Design the cover over the electronics bay of a small quadcopter. Heights are from the base plate's top, x and y from the rotors' middle, nose toward −y, all in mm.

Four standoffs, 5 across and tapped M3, end at height 18 at (±29.5, ±14). The camera cradle is already fitted when this part goes in from behind. Its sleeves round the front standoffs end at 17.8, and its tongue overhangs from 20.2 up, from the cradle's rear wall at y −19.5 back to y −3.6, with 6.2 openings over the front standoffs. A battery stop 33 wide butts against the rear edge at y 17.5.

Two radios hang underneath, both 15 long in y and centred on y 0: a transmitter 14 wide at x −6.2, giving off 1.5 W, and a receiver 11 wide at x 7.7. At 3 g the nose pulls the front standoffs' tops forward with about 20 N in all. Yearly need: 300.

The gap between sleeves and tongue is 2.4 mm, so 2 mm sheet slides in with 0.2 mm on each side once it rests on the standoffs. Strength doesn't set the thickness: 20 N on the 48 mm² left beside a slot is 0.4 MPa.

I choose 7075-T6 aluminium, milled and anodised, because the transmitter needs somewhere to put its 1.5 W. Stuck on with a thin thermal pad, it uses the whole deck as its heat spreader.

Four ears reach out to x ±33 and carry 3.2 mm holes for M3 cap screws, whose heads bear on the metal, the front two through the tongue's openings. Two slots, 30 × 6 mm, save about 2 g and leave a solid band 15 mm long between them, just the length of the radios. Between the ears the sides draw in to x ±23.5.

CAD program (FreeCAD, mm):

```python
"""Deck, from its underside, which rests on the standoffs at height 18."""

import math

import FreeCAD as App
import Part
from FreeCAD import Vector

DECK_T = 2
M3_CLEAR = 3.2
POST_X, POST_Y = 29.5, 14
DECK_EDGE = [(23.5, 4, 3), (27, 10.5, 2), (33, 10.5, 3), (33, 17.5, 3)]
DECK_SLOT_Y, DECK_SLOT = 10.5, (30, 6)
POSTS = [(side * POST_X, end * POST_Y) for end in (-1, 1) for side in (1, -1)]


def outline(corners):
    """A polygon through (x, y, radius), each corner rounded by its radius."""
    points = [Vector(x, y, 0) for x, y, _ in corners]
    arcs = []
    for i, (x, y, radius) in enumerate(corners):
        corner = points[i]
        back = (points[i - 1] - corner).normalize()
        ahead = (points[(i + 1) % len(points)] - corner).normalize()
        half = back.getAngle(ahead) / 2
        reach = radius / math.tan(half)
        middle = (back + ahead).normalize() * (radius / math.sin(half) - radius)
        arcs.append((corner + back * reach, corner + middle, corner + ahead * reach))
    edges = []
    for i, arc in enumerate(arcs):
        edges.append(Part.LineSegment(arcs[i - 1][2], arc[0]).toShape())
        edges.append(Part.Arc(*arc).toShape())
    return Part.Face(Part.Wire(edges))


def with_other_side(corners):
    return corners + [(-x, y, r) for x, y, r in reversed(corners)]


def slot(y, length, width):
    """A slot along x, centred on (0, y), with round ends."""
    r = width / 2
    x = length / 2 - r
    return Part.Face(Part.Wire([
        Part.LineSegment(Vector(-x, y - r, 0), Vector(x, y - r, 0)).toShape(),
        Part.Arc(Vector(x, y - r, 0), Vector(x + r, y, 0), Vector(x, y + r, 0)).toShape(),
        Part.LineSegment(Vector(x, y + r, 0), Vector(-x, y + r, 0)).toShape(),
        Part.Arc(Vector(-x, y + r, 0), Vector(-x - r, y, 0), Vector(-x, y - r, 0)).toShape(),
    ]))


deck = outline(with_other_side([(x, -y, r) for x, y, r in reversed(DECK_EDGE)] + DECK_EDGE)).extrude(Vector(0, 0, DECK_T))
for y in (DECK_SLOT_Y, -DECK_SLOT_Y):
    deck = deck.cut(slot(y, *DECK_SLOT).extrude(Vector(0, 0, DECK_T)))
for x, y in POSTS:
    deck = deck.cut(Part.makeCylinder(M3_CLEAR / 2, DECK_T, Vector(x, y, 0)))

result = deck
Part.show(result)
```
